- Needed: an enclosure to IP65 for the backs of three switches under a robot's control panel. 150 a year.
- Datum: the stop button's axis at the panel's underside. The panel is flat 3 mm sheet, and screws can come through it from above.
- The stop button reaches 47 mm down, with a nut 32.3 mm across its corners. Two 16 mm switches, at x -6 and y -39 and +39, reach 33 mm down. Their wires are spliced below the stop button.
- Leads enter from below: one M20 gland, one M12 gland and two M16 sockets, with hexagons of 24, 15 and 19 mm.
- Room: 29 mm to each side in x, between the heads and ends of screws; 72 mm to each side in y.
- Rain, hose water and vibration.

Sealing needs a flat rim and real threads in the floor, so I mill the box from 6061 bar in two set-ups. A folded box would need welded seams and nuts behind every gland. At 56 x 128 mm it leaves 1 mm to the screws on either side. It is 66 mm high with a 6 mm floor, so 13 mm remain below the stop button for the splices.

The walls are 7 mm thick. A groove 2.5 mm wide and 1.6 mm deep in the rim takes a 2 mm O-ring. The pocket's corners have a large radius of 14 mm. The groove follows it, which leaves the outer corners free for four M4 threads outside the seal, so no screw can leak inward.

The four ports are tapped through the floor and staggered, so that their hexagons clear each other. Threads and groove are masked for powder coating.

CAD program (build123d, mm):

```python
"""Control box. Closes the backs of stop button, key and reset; every lead comes in from below, through a gland or a socket.
Origin on the stop button's axis, at the underside of the box's floor; the rim, at z = 66, lies against the panel's underside."""

import math
from build123d import *

SIDES = (-1, 1)
PITCH = {3: 0.5, 4: 0.7, 5: 0.8, 6: 1, 8: 1.25, 12: 1.5, 16: 1.5, 20: 1.5, 22: 1.5, 25: 1.5}
CONTROL_BOX, CONTROL_FLOOR = (56, 128, 66), 6  # sealed against the deck, round the backs of the switches; centred on the stop button
HEAD_GLAND, LINK_GLAND, CAN_AT = (0, 0), (8, 47), [(-6, e * 29) for e in SIDES]  # in its floor
CONTROL_PORTS = [(HEAD_GLAND, 20), (LINK_GLAND, 12)] + [(p, 16) for p in CAN_AT]
CASE = (100, 130, 50)
CASE_R = 5
CASE_WALL = 7
CASE_POCKET_R = 14
CASE_SCREWS, CONTROL_SCREWS = ([(s * (w / 2 - 6), e * (l / 2 - 6)) for s in SIDES for e in SIDES] for w, l, _ in (CASE, CONTROL_BOX))
CORD_GROOVE = (2.5, 1.6)
CORD_OUT = 2.75


def corners(points):
    """The corners (x, y) or (x, y, radius) of a closed outline, each as the start, middle and end of its round."""
    out = []
    for before, here, after in zip(points[-1:] + points[:-1], points, points[1:] + points[:1]):
        p, r = Vector(*here[:2]), here[2] if len(here) > 2 else 0
        a, b = ((Vector(*q[:2]) - p).normalized() for q in (before, after))
        half = math.radians(a.get_angle(b)) / 2
        out.append((p + a * (r / math.tan(half)), p + (a + b).normalized() * (r / math.sin(half) - r), p + b * (r / math.tan(half))) if r else (p, p, p))
    return out


def outline(points):
    """A face within straight lines and rounded corners."""
    area = sum(a[0] * b[1] - a[1] * b[0] for a, b in zip(points, points[1:] + points[:1]))
    rounds = corners(points if area > 0 else points[::-1])
    edges = []
    for (a, middle, b), (c, _, _) in zip(rounds, rounds[1:] + rounds[:1]):
        if (b - a).length > 1e-6:
            edges.append(Edge.make_three_point_arc(a, middle, b))
        if (c - b).length > 1e-6:
            edges.append(Edge.make_line(b, c))
    return Face(Wire(edges))


def oblong(w, h, r=0, at=(0, 0)):
    return outline([(at[0] + s * w / 2, at[1] + e * h / 2, r) for s, e in ((1, -1), (1, 1), (-1, 1), (-1, -1))])


def discs(points, d):
    return [Face(Wire.make_circle(d / 2, Plane((*p, 0)))) for p in points]


def turned(points):
    return Plane.XZ * outline(points)


def tapped(d, depth):
    """A blind thread that runs down from z = 0, with its tap drill three pitches deeper."""
    core, end = (d - PITCH[d]) / 2, depth + 3 * PITCH[d]
    return Solid.revolve(turned([(0, 0), (d / 2, 0), (d / 2, -depth), (core, -depth), (core, -end), (0, -end - core * math.tan(math.radians(20)))]), 360, Axis.Z)


def case_pocket(size):
    return tuple(v - 2 * CASE_WALL for v in size[:2])


CASE_THREAD = 10.5


def cord_path(size, out=CORD_OUT):
    return oblong(*(v + 2 * out for v in case_pocket(size)), CASE_POCKET_R + out)


def sealed_case(size, floor, screws):
    """A milled box, with a groove for its O-ring and threads for what closes it."""
    w, l, h = size
    with BuildPart() as case:
        extrude(oblong(w, l, CASE_R), h)
        extrude(Pos(0, 0, floor) * oblong(*case_pocket(size), CASE_POCKET_R), h, mode=Mode.SUBTRACT)
        with BuildSketch(Plane.XY.offset(h)):
            add(cord_path(size, CORD_OUT + CORD_GROOVE[0] / 2))
            add(cord_path(size, CORD_OUT - CORD_GROOVE[0] / 2), mode=Mode.SUBTRACT)
        extrude(amount=-CORD_GROOVE[1], mode=Mode.SUBTRACT)
        with Locations([(*p, h) for p in screws]):
            add(tapped(4, CASE_THREAD), mode=Mode.SUBTRACT)
    return case.part


with BuildPart() as box:
    add(sealed_case(CONTROL_BOX, CONTROL_FLOOR, CONTROL_SCREWS))
    extrude([discs([p], d)[0] for p, d in CONTROL_PORTS], CONTROL_FLOOR, mode=Mode.SUBTRACT)  # M20, M16 and M12 x 1.5

result = box.part
```
